This cover of a round robot vacuum is also its bumper: a knock in front pushes it back 3 mm. From the robot's centre (x rearward, z from the floor, mm), it slides in four slots 5.7 wide, through ceilings 2 thick with tops at z = 40, and rests in the slots' front ends at (-89, ±44) and (40.5, ±93); the tub below is 234 across up to z = 42.5, but only to 39.5 in front, and to 34.5 where the wall strips go through it. Panel and hatch fill an opening of 132 x 78 from x = -95.5, with panel ears at (-66, ±41, 51.4), (-5, ±41.8, 55.5) and (38.6, ±13, 56.9), and 3 mm hatch pins at x = -80, z = 54.5. A switch bar meets it at (-102.1, ±9, 42.7), and wall strips with 2.4 holes, one in each strip drawn out to a slot 3.4 long, at radius 110.5, z = 39.7, bearings 180 ±14, 128 ±22 and 232 ±22 degrees. A 24.4 motor reaches z = 49.3 at (-74, 64.5). Metallic red or grey; 50,000 a year.

Two colours from one tool mean a painted moulding, so I choose ABS. The shell is 240 mm across. Its skirt is 2 mm thick and clears the tub by 1 mm; it ends at z = 40, half a millimetre over the lowered front wall, so it can pass above it. The dome's skin is 3.5 mm.

Four bosses rest on the slotted ceilings. Their 5.4 mm spigots reach 0.3 mm below the 2 mm ceilings, so washers screwed on from below clamp the spigots and leave the shell free to slide. A hoop rib at radius 110 and short ribs inward stiffen the dome; the hoop is open for 17 degrees over the motor.

A collar surrounds the front of the opening. Its ends lean, so the mould parts along them. The hatch's bearings in it are open below, and the pins enter from there. Pegs of 2.32 mm on six posts locate the strips.

The model, in CadQuery:

```python
"""Top shell."""

import math
import cadquery as cq

DRAFT, LEAD_IN = 0.6, 0.3
WALL = 3
SKIN = 3.5  # tub and top shell
RIB = 1.6
PILOT = {2.2: 1.7, 2.9: 2.3}  # ISO 7049 tapping screws in ABS
BOSS = {2.2: 5, 2.9: 6.4}
FLANGE = 2  # thickness of the slotted ceilings
RADIUS, HEIGHT = 120, 65
SKIRT_Z, SKIRT_T = 40, 2
RIM_Z = 42.5  # the rounded rim starts here, level with the top of the tub
CREASE_R, CREASE_Z = 114, 50.5
DOME_R, DOME_EDGE_Z, DOME_Z = 110, 53.5, 59.8
CROWN_Z, CROWN_KNEE = 64.8, (70, 62)  # top of the raised U
RIDGE_FOOT = (-135, 71, 53.5, -5, 320, (300, 110), (8, 42))
RIDGE_TOP = (-135, 35, 40.5, -10, 420, (300, 100), (8, 27))
RIDGE_Z = (52, 66)
RIDGE_BLEND, DOME_BLEND, SEAM_ROUND = 2, 5, 0.5  # at the foot of the U, at the dome's edge, and along the seams of panel and hatch
OPENING = (-95.5, 36.3, 39, -20, 560, (150, 120), (13, 27))
COLLAR_Z = 53
SHELL_SCREWS = [(x, s * y) for x, y in ((-89, 44), (40.5, 93)) for s in (-1, 1)]
SHELL_SEAT_Z = 40
SHELL_BOSS = 8.4
SPIGOT_D = 5.4
SPIGOT_Z = SHELL_SEAT_Z - FLANGE - 0.3
HOOP_R, HOOP_Z = 110, 44.2  # a rib round the dome, and ribs from it inward: bearing, inner end
HOOP_GAP = (139, 8.5)  # over the side brush's motor: bearing, half span
SHELL_RIBS = [(8, 95), (20, 100), (38, 96), (74, 104), (112, 104), (123, 105)]
SLOPE_X = -42
HINGE_X = -80
HINGE_Z = 54.5
HINGE_D = 3
PANEL_EARS = [(-66, 41, 51.4), (-5, 41.8, 55.5), (38.6, 13, 56.9)]
EAR_PILOT = 5
STRIP_Z = (35, 39.7)
STRIPS = [(180, 17), (128, 25), (232, 25)]  # bearing of the middle, half span
TONGUE_R = 110.5
TONGUE_INSET = 3
TONGUE_T = 1.8
TONGUE_HOLE = 2.4
BUMPER_Z = 39.7
BUMPER_SCREWS = [(-102.1, s * 9) for s in (-1, 1)]


def polar(r, angle, about=(0, 0)):
    return about[0] + r * math.cos(math.radians(angle)), about[1] + r * math.sin(math.radians(angle))


def both(*points):
    """The points and their mirror images on the other side of the robot."""
    return [(p[0], s * p[1], *p[2:]) for p in points for s in (-1, 1)]


def arc_middle(start, end, tangent):
    """The middle of the arc to end that leaves start along the tangent."""
    dx, dy = end[0] - start[0], end[1] - start[1]
    heading = math.atan2(tangent[1], tangent[0])
    bend = (math.atan2(dy, dx) - heading) / 2
    reach = math.hypot(dx, dy) / (2 * math.cos(bend))
    return start[0] + reach * math.cos(heading + bend), start[1] + reach * math.sin(heading + bend)


def rise(d, z0, z1, points):
    """Round bosses from z0 up or down to z1; they narrow toward z1."""
    return cq.Workplane(origin=(0, 0, z0)).pushPoints(points).circle(d / 2).extrude(z1 - z0, taper=DRAFT)


def turn(*section):
    """Revolves a half section (r, z) about the upright through the origin."""
    return cq.Workplane("XZ").polyline(section).close().revolve(360, (0, 0, 0), (0, 1, 0))


def bore(d, z0, z1, points, draft=0):
    """Holes from z0 to z1, with a lead-in at z0."""
    r, lead, taper = d / 2, math.copysign(LEAD_IN, z1 - z0), abs(z1 - z0) * math.tan(math.radians(draft))
    hole = turn((0, z0), (r + LEAD_IN, z0), (r, z0 + lead), (r - taper, z1), (0, z1)).val()
    return cq.Workplane().pushPoints(points).eachpoint(lambda loc: hole.moved(loc))


def peg(d, z0, z1, points):
    """Pegs from z0 to z1, with a lead-in at the tip."""
    r, lead = d / 2, math.copysign(LEAD_IN, z1 - z0)
    pin = turn((0, z0), (r, z0), (r, z1 - lead), (r - LEAD_IN, z1), (0, z1)).val()
    return cq.Workplane().pushPoints(points).eachpoint(lambda loc: pin.moved(loc))


def plan(outline, grow=0, z=0):
    """An outline of four arcs with round corners, grown all round, at height z."""
    front, rear, half, widest, side_r, end_r, corner_r = outline
    side = cq.Vector(widest, half - side_r, 0)
    corners = []
    for x, r, corner, way in (
        (front + end_r[0], end_r[0], corner_r[0], -1),
        (rear - end_r[1], end_r[1], corner_r[1], 1),
    ):
        # The corner's centre, from the centres of the two arcs that it joins
        end = cq.Vector(x, 0, 0)
        span = (side - end).Length
        u = (side - end).normalized()
        along = ((r - corner) ** 2 - (side_r - corner) ** 2 + span**2) / (2 * span)
        off = way * math.sqrt((r - corner) ** 2 - along**2)
        centre = end + u * along + cq.Vector(-u.y, u.x, 0) * off
        a, b = (centre - end).normalized(), (centre - side).normalized()
        points = [centre + d * (corner + grow) for d in (a, (a + b).normalized(), b)]
        corners.append([(p.x, p.y) for p in points])
    (f0, f1, f2), (r0, r1, r2) = corners
    (g0, g1, g2), (s0, s1, s2) = [[(x, -y) for x, y in c] for c in corners]
    return (
        cq.Workplane(origin=(0, 0, z))
        .moveTo(*s0)
        .threePointArc((rear + grow, 0), r0)
        .threePointArc(r1, r2)
        .threePointArc((widest, half + grow), f2)
        .threePointArc(f1, f0)
        .threePointArc((front - grow, 0), g0)
        .threePointArc(g1, g2)
        .threePointArc((widest, -half - grow), s2)
        .threePointArc(s1, s0)
        .close()
        .val()
    )


def plug(outline, grow, z0, z1):
    """A plan with draft, from z0 down to z1; it narrows toward z1."""
    shrink = (z0 - z1) * math.tan(math.radians(DRAFT))
    return cq.Workplane(obj=cq.Solid.makeLoft([plan(outline, grow - shrink, z1), plan(outline, grow, z0)], True))


def crown(drop=0):
    """All that lies under the top face of the raised U, lowered by drop."""
    top, knee, edge = (0, CROWN_Z - drop), (CROWN_KNEE[0], CROWN_KNEE[1] - drop), (DOME_R + 1, DOME_EDGE_Z - 1 - drop)
    return (
        cq.Workplane("YZ")
        .moveTo(*top)
        .threePointArc(arc_middle(top, knee, (1, 0)), knee)
        .tangentArcPoint(edge, relative=False)
        .lineTo(edge[0], 30)
        .lineTo(0, 30)
        .close()
        .revolve(360, (0, 0, 0), (0, 1, 0))
    )


def ridge(drop=0):
    """The raised U, which fades out at the front rim."""
    sections = [plan(o, z=z - drop) for o, z in zip((RIDGE_FOOT, RIDGE_TOP), RIDGE_Z)]
    solid = cq.Workplane(obj=cq.Solid.makeLoft(sections, True))
    if drop:
        base = cq.Solid.extrudeLinear(plan(RIDGE_FOOT, z=SKIRT_Z), [], cq.Vector(0, 0, RIDGE_Z[0] - drop - SKIRT_Z))
        solid = solid.union(cq.Workplane(obj=base))
    solid = solid.intersect(crown(drop))
    if not drop:
        solid = solid.faces().filter(lambda f: f.normalAt().z > 0.97).edges("not %CIRCLE").fillet(2)
    return solid


def dome(inset=0):
    """Dome, bevel and rounded rim; with an inset, the room under them."""
    skirt = min(inset, SKIRT_T)
    top = (0, DOME_Z - inset)
    edge, crease = (DOME_R - inset / 2, DOME_EDGE_Z - inset), (CREASE_R - inset / 2, CREASE_Z - 0.9 * inset)
    rim = (RADIUS - 0.1 - skirt, RIM_Z)
    solid = (
        cq.Workplane("XZ")
        .moveTo(*top)
        .threePointArc(arc_middle(top, edge, (1, 0)), edge)
        .lineTo(*crease)
        .threePointArc(arc_middle(rim, crease, (-0.04, 1)), rim)
        .lineTo(RADIUS - skirt, SKIRT_Z)
        .lineTo(0, SKIRT_Z)
        .close()
        .revolve(360, (0, 0, 0), (0, 1, 0))
    )
    if not inset:
        solid = solid.edges(cq.selectors.NearestToPointSelector((0, 0, DOME_EDGE_Z))).fillet(DOME_BLEND)
    return solid


def seam_edges(piece, outline):
    """The edges in which the top of the raised U meets this outline."""
    top, rim = crown().shells().val(), plan(outline)

    def on_seam(p):
        return (
            p.z > DOME_EDGE_Z
            and rim.distance(cq.Vertex.makeVertex(p.x, p.y, 0)) < 0.3
            and top.distance(cq.Vertex.makeVertex(p.x, p.y, p.z)) < 0.05
        )

    return piece.edges().filter(lambda e: all(on_seam(e.positionAt(t)) for t in (0.1, 0.5, 0.9)))


def tongue_angles(half):
    return -(half - TONGUE_INSET), half - TONGUE_INSET


def collar_side():
    """Side view of the collar round the front of the opening; its ends lean, so that the mould can part along them."""
    points = [(-RADIUS, COLLAR_Z), (SLOPE_X - 1, COLLAR_Z), (SLOPE_X + 1, HEIGHT), (-RADIUS, HEIGHT)]
    return cq.Workplane("XZ").polyline(points).close()


def hinge_seat():
    # The hatch's bearings, open below
    r = HINGE_D / 2 + 0.1
    return (
        cq.Workplane(origin=(HINGE_X, 0, COLLAR_Z - 1))
        .box(2 * r, 2 * OPENING[2], HINGE_Z + r - (COLLAR_Z - 1), centered=(True, True, False))
        .edges("|Y and >Z")
        .fillet(r - 0.1)
    )


shell = dome().union(ridge())
cap = shell.faces("%SPHERE").sort(lambda f: f.Area()).last()
shell = cap.edges("not %CIRCLE").fillet(RIDGE_BLEND)
shell = shell.cut(dome(SKIN)).cut(ridge(SKIN))

# collar and bosses
inside = plug(OPENING, 2.4, HEIGHT, COLLAR_Z).intersect(collar_side().extrude(RADIUS, both=True))
inside = inside.union(rise(SHELL_BOSS, HEIGHT, SHELL_SEAT_Z, SHELL_SCREWS))
inside = inside.union(rise(BOSS[2.2] + 0.4, HEIGHT, BUMPER_Z + WALL, BUMPER_SCREWS))
hoop = turn((HOOP_R - RIB - 0.4, DOME_Z), (HOOP_R - RIB - 0.2, HOOP_Z), (HOOP_R - 0.2, HOOP_Z), (HOOP_R, DOME_Z))
bearing, half_span = HOOP_GAP
gap = (
    cq.Workplane(origin=(0, 0, HOOP_Z - 1))
    .polyline(
        [
            polar(HOOP_R - 5, bearing - half_span),
            polar(HOOP_R + 5, bearing - half_span),
            polar(HOOP_R + 5, bearing + half_span),
            polar(HOOP_R - 5, bearing + half_span),
        ]
    )
    .close()
    .extrude(HEIGHT - HOOP_Z + 1, taper=DRAFT)
)
inside = inside.union(hoop.cut(gap))
for a, r in SHELL_RIBS:
    for side in (-1, 1):
        rib = (
            cq.Workplane(origin=(0, 0, DOME_Z))
            .center((r + HOOP_R - 1) / 2, 0)
            .rect(HOOP_R - 1 - r, 2)
            .extrude(HOOP_Z + 0.5 - DOME_Z, taper=DRAFT)
            .rotate((0, 0, 0), (0, 0, 1), side * a)
        )
        inside = inside.union(rib)
for x, y, z in PANEL_EARS:
    inside = inside.union(rise(BOSS[2.2] + 0.4, HEIGHT, z, both((x, y))))
inside = inside.intersect(dome(SKIN / 2).union(ridge(SKIN / 3)))

shell = shell.union(inside)
shell = shell.cut(plug(OPENING, 0.1, HEIGHT + 1, COLLAR_Z - 4))
shell = seam_edges(shell, OPENING).fillet(SEAM_ROUND)
posts = [polar(TONGUE_R, a + t) for a, half in STRIPS for t in tongue_angles(half)]  # they carry the strips
shell = shell.union(rise(TONGUE_HOLE + 2, CREASE_Z - 0.2, STRIP_Z[1], posts))
shell = shell.union(peg(TONGUE_HOLE - 0.08, STRIP_Z[1], STRIP_Z[1] - TONGUE_T - 0.4, posts))
shell = shell.union(peg(SPIGOT_D, SHELL_SEAT_Z, SPIGOT_Z, SHELL_SCREWS))
shell = shell.cut(bore(PILOT[2.9], SPIGOT_Z, SPIGOT_Z + 13.5, SHELL_SCREWS, draft=DRAFT))
shell = shell.cut(bore(PILOT[2.2], BUMPER_Z + WALL, BUMPER_Z + 10.3, BUMPER_SCREWS, draft=DRAFT))
for x, y, z in PANEL_EARS:
    shell = shell.cut(bore(PILOT[2.2], z, z + EAR_PILOT, both((x, y))))
shell = shell.cut(hinge_seat())

result = shell
```
